- Seals a moulded plastic cover on the side of a robot's forearm. There is one cover on each side, with the same outline and screws.
- Datum: wrist axis, u towards the elbow, v across, mm.
- Sealing rim: flat, painted aluminium, 10 wide. Outside it is round with a radius of 51 about the datum, and straight sides run to a square end 112 high at u 204.
- Seven M3 screws at (−45.5, 0), (24, ±46.5), (107, ±48.5) and (198.5, ±43).
- Each screw passes through a brass bush, Ø4.5, that stands on the rim and holds the cover 1 mm off it.
- The cover is ABS with 2.5 mm walls and bends easily between screws.
- Coolant mist and splashes. Covers come off for service.
- 2,000 a year.

A thin plastic cover can't press hard between its screws, so the seal has to be soft. The brass bushes fix the gap at 1 mm, so a soft seal can't be crushed either. I choose closed-cell nitrile foam, 1.5 mm thick, which the gap squeezes by a third.

It is die cut from self-adhesive sheet and stuck to the rim, so it stays in place when the cover comes off.

The ring follows the rim's outline, 0.2 mm inside it, and is about 10.3 mm wide. Its inner edge therefore reaches 0.5 mm past the 10 mm rim, over the opening. That does no harm, as the cover's 2.5 mm wall presses near the outer edge. Seven 5 mm holes clear the bushes. Beside each hole at least 2.3 mm of foam remains, which keeps the seal unbroken past the screws.

The shape is symmetrical about its long axis, so one die cuts the gaskets for both sides.

The model, in OpenSCAD:

```openscad
// Forearm gasket. The wrist axis is at x = -290, and the rim's face at z = 0.

$fn = 96;

FOREARM = 290;
FOAM = 1.5;
LIMITER_D = 4.5;
FORE_ROOT = -86;
FORE_ROOT_HALF = 56;
FORE_R = 51;
eps = 0.01;

function grid(us, vs) = [for (u = us, v = vs) [u, v]];

module disc(d, points = [[0, 0]]) {
    for (p = points)
        translate(p) circle(d = d);
}

// A round end about u = at, whose tangents run to a square end, length further along u.
module nose(r, length, half, at = 0, corner = 0) {
    translate([at, 0])
        offset(r = corner) offset(delta = -corner)
            hull() {
                circle(r, $fn = 192);
                translate([length - 1, -half]) square([1, 2 * half]);
            }
}

// It ends a little inside the edge of its cover.
// The first child is the cover's plan, the others are openings.
module gasket(thickness) {
    difference() {
        linear_extrude(thickness) offset(delta = -0.2) children(0);
        translate([0, 0, -eps])
            linear_extrude(thickness + 2 * eps) children([1:$children - 1]);
    }
}

module forearm_side(inset = 0, corner = 3) {
    nose(FORE_R - inset, FOREARM + FORE_ROOT - inset, FORE_ROOT_HALF - inset, -FOREARM, corner);
}

FORE_COVER_SCREWS = concat(
    [[-FOREARM - 45.5, 0]],
    grid([-266], [-46.5, 46.5]),
    grid([-183], [-48.5, 48.5]),
    grid([FORE_ROOT - 5.5], [-43, 43])
);
FORE_RIM = 10;

gasket(FOAM) {
    forearm_side();
    forearm_side(FORE_RIM + 0.5, 8.5);
    disc(LIMITER_D + 0.5, FORE_COVER_SCREWS);
}
```
